- Holds an encoder's detector board at a fixed height under the disc, and the main board above it.
- Datum: the motor's rear bracket face; heights run rearward, angles anticlockwise seen from the rear.
- Bracket: a 33.97 mm hub stands 1.4 mm high; M2 threads at radius 20.5 mm, 40° and 220°.
- A 16 mm aluminium hub turns in the middle and sets the disc's height.
- Detector board: underside at 5.6 mm, M2 screws at x = -18.4, y = ±8.9 mm. Ten soldered pins, 1.27 mm apart, stand 0.5 mm below it at x = -21.3 mm.
- Main board and dust ring: rest at 14.9 mm on three points, radius 20.5 mm, at 0°, 120° and 240°, with M2 screws.
- Nine 0.9 mm wires pass at 90°.
- Cover's inside: 49.9 mm across at the height of the three points, wider towards the bracket.
- 95 °C; the 0.25 mm optical gap must hold.
- 50,000 a year.

The optical gap is the difference between two short stacks, this base and the disc's hub. The hub is aluminium, so the base is too, and both grow alike. Die-casting in A380 forms the posts in one piece with the plate; the seat and bores are then turned and the posts milled to height.

The plate is 47 mm across and 5.6 mm thick. A 34 mm register, 1.7 mm deep, centres it on the bracket's hub. The middle hole of 16.6 mm leaves 0.3 mm round the turning hub, so little dust gets through.

Two pockets leave 2.4 mm under the fixing screws, which lets a 6 mm screw reach 3.6 mm into the bracket. The posts are 4.4 mm at the top, drafted, with blind M2 threads. A pocket 1.5 mm deep clears the soldered pins, and a 13 mm notch in the rim passes the wires.

CAD program (CadQuery, mm):

```python
"""Encoder base. Origin on the face that lies on the rear bracket."""

import math
import cadquery as cq

SQUARE = 60
LEAD_IN = 0.3
DRAFT, CORE_DRAFT = 1, 3
M2 = 2
M2_CORE = 1.6
M2_CLEAR = 2.4
DRILL_POINT = 118
HUB_D = 34
HUB_HOLE = 16.6
BASE_AT = 92.6
BOSS_RADIUS = 20.5
BASE_SCREW_ANGLES = [40, 220]
BASE_D, BASE_T, BASE_EAR, BASE_POCKET, BASE_REGISTER = 47, 5.6, 2.4, 5.6, 1.7
POST_RADIUS, POST_D, POST_ANGLES, POST_THREAD, POST_DRILL = 20.5, 4.4, [0, 120, 240], 4.5, 5.7
WIRE_NOTCH, WIRE_NOTCH_FROM = 13, 18.5
DETECTOR_SCREWS = [(-18.4, 8.9), (-18.4, -8.9)]
MAIN_BOARD_AT = 109
DUST_EAR_T = 1.5
POST_TOP_AT = MAIN_BOARD_AT - DUST_EAR_T
LINK_RADIUS = 21.3
LINK_WAYS = 10
LINK_PITCH = 1.27


def polar(radius, angle):
    return radius * math.cos(math.radians(angle)), radius * math.sin(math.radians(angle))


def slope(angle):
    return math.tan(math.radians(angle))


def level(z):
    """An upward workplane at that z."""
    return cq.Workplane("XY", origin=(0, 0, z))


BASE_SCREW_POINTS = [polar(BOSS_RADIUS, a) for a in BASE_SCREW_ANGLES]
POST_POINTS = [polar(POST_RADIUS, a) for a in POST_ANGLES]

top = POST_TOP_AT - BASE_AT

# ring with the hub register and its lead-in
base = (
    cq.Workplane("XZ")
    .polyline([
        (HUB_HOLE / 2, BASE_REGISTER),
        (HUB_D / 2, BASE_REGISTER),
        (HUB_D / 2, LEAD_IN),
        (HUB_D / 2 + LEAD_IN, 0),
        (BASE_D / 2, 0),
        (BASE_D / 2 - BASE_T * slope(2 * DRAFT), BASE_T),
        (HUB_HOLE / 2, BASE_T),
    ])
    .close()
    .revolve(360, (0, 0), (0, 1))
)

# wire notch, open to the outside; the cutter runs out above the top face
notch_length = SQUARE / 2 - WIRE_NOTCH_FROM
notch = cq.Sketch().rect(WIRE_NOTCH, notch_length).vertices("<Y").fillet(1.5)
base = base.cut(
    cq.Workplane("XY", origin=(0, WIRE_NOTCH_FROM + notch_length / 2, 0))
    .placeSketch(notch)
    .extrude(BASE_T + 1, taper=-2 * DRAFT)
)

post = cq.Solid.makeCone(POST_D / 2 + (top - BASE_T) * slope(1.5), POST_D / 2, top - BASE_T)
base = base.union(level(BASE_T).pushPoints(POST_POINTS).eachpoint(lambda loc: post.moved(loc), True))

# pockets for the base screws, open to the outside
base = base.cut(
    level(BASE_EAR)
    .polarArray(BOSS_RADIUS + BASE_POCKET / 2, BASE_SCREW_ANGLES[0], 360, len(BASE_SCREW_ANGLES))
    .slot2D(2 * BASE_POCKET, BASE_POCKET)
    .extrude(BASE_T - BASE_EAR + 1, taper=-CORE_DRAFT)
)

base = (
    base.copyWorkplane(level(top))
    .pushPoints(BASE_SCREW_POINTS)
    .hole(M2_CLEAR)
    .copyWorkplane(level(top))
    .pushPoints(DETECTOR_SCREWS)
    .hole(M2)
)

# room for the soldered pins under the detector board
pins = cq.Sketch().rect(5, LINK_WAYS * LINK_PITCH + 1).vertices().fillet(1)
base = base.cut(
    cq.Workplane("XY", origin=(-LINK_RADIUS - 1, 0, BASE_T))
    .placeSketch(pins)
    .extrude(-1.5, taper=CORE_DRAFT)
)

# threads over their tap drills in the posts
drill = (
    cq.Workplane("XZ")
    .polyline([
        (0, 0),
        (M2 / 2, 0),
        (M2 / 2, -POST_THREAD),
        (M2_CORE / 2, -POST_THREAD),
        (M2_CORE / 2, -POST_DRILL),
        (0, -POST_DRILL - M2_CORE / 2 / slope(DRILL_POINT / 2)),
    ])
    .close()
    .revolve(360, (0, 0), (0, 1))
    .val()
)
base = base.cut(level(top).pushPoints(POST_POINTS).eachpoint(lambda loc: drill.moved(loc), True))

result = base
```
